The stator core of a slow brushless motor for a ceiling fan is built up from this sheet, 14 mm high, for 20,000 motors a year.

The core is pressed on a standing shaft with a 17 mm knurled seat. Around it turn twelve magnet poles whose inner faces lie at 66.15 mm radius; the gap should be 0.5 to 1.25 mm. Top speed is 220 rpm, and the motor gives 0.77 N m. There are 18 coils, one to a tooth, needle-wound in place from 0.63 mm wire. Each coil is 4 mm thick on each flank and runs from 45.5 to 59 mm radius. Insulation takes 1.3 mm between tooth and coil. The motor leads must be tied to the core somewhere near the shaft. The fan has a weight limit, so spare iron isn't welcome.

Six pole pairs at 220 rpm make only 22 Hz, so ordinary 0.5 mm electrical steel, M400-50A, is thin enough. Thinner sheet would cost more and save little. At 28 to a core, or 560,000 a year, it comes from a progressive die, in strip that is already coated.

The outside is 130.6, which leaves 0.85 to the magnets. The teeth are 5 wide with parallel flanks. At the coils' inner end neighbouring coils are then 0.4 apart; 6 mm teeth would make them collide. Toward the gap the teeth widen and leave slot mouths of 3 mm, through which the needle lays the wire.

The bore is 16.9, so the 17 mm knurl bites and takes up the scatter of punching.

Six 16 mm holes at 25 mm radius take about 130 g out of each core. Nearly 10 mm of iron stays between them and the slots, ample behind 5 mm teeth. The 9 mm webs between the holes hold the tie for the leads.

The part in CadQuery (millimetres):

```python
"""Lamination."""

from math import cos, radians, sin
import cadquery as cq

STATOR_D = 130.6
LAMINATION_T = 0.5
TEETH, TOOTH_W, TOOTH_ROOT, TOOTH_NECK, SLOT_MOUTH = 18, 5, 43, 61.5, 3
CORE_HOLE_D, CORE_HOLE_R, CORE_SEAT, KNURL_GRIP = 16, 25, 17, 0.1
HALF_PITCH = 180 / TEETH


def slot_corners():
    """One slot about the x axis, between two parallel teeth with flat-backed tips: root, neck and mouth, and their mirror images."""
    c, s = cos(radians(HALF_PITCH)), sin(radians(HALF_PITCH))
    mouth = (TOOTH_NECK * s - SLOT_MOUTH / 2) / c
    half = [(TOOTH_ROOT, TOOTH_W / 2), (TOOTH_NECK, TOOTH_W / 2), (TOOTH_NECK, mouth)]
    half = [(x * c + y * s, y * c - x * s) for x, y in half] + [(STATOR_D / 2 + 0.5, -SLOT_MOUTH / 2)]
    return half + [(x, -y) for x, y in half[::-1]]


lamination = (
    cq.Workplane("XY")
    .circle(STATOR_D / 2)
    .circle((CORE_SEAT - KNURL_GRIP) / 2)
    .polarArray(CORE_HOLE_R, 0, 360, 6)
    .circle(CORE_HOLE_D / 2)
    .extrude(LAMINATION_T)
)

slot = cq.Workplane("XY").polyline(slot_corners()).close().extrude(LAMINATION_T)
for i in range(TEETH):
    lamination = lamination.cut(slot.rotate((0, 0, 0), (0, 0, 1), (2 * i + 1) * HALF_PITCH))

result = lamination
```
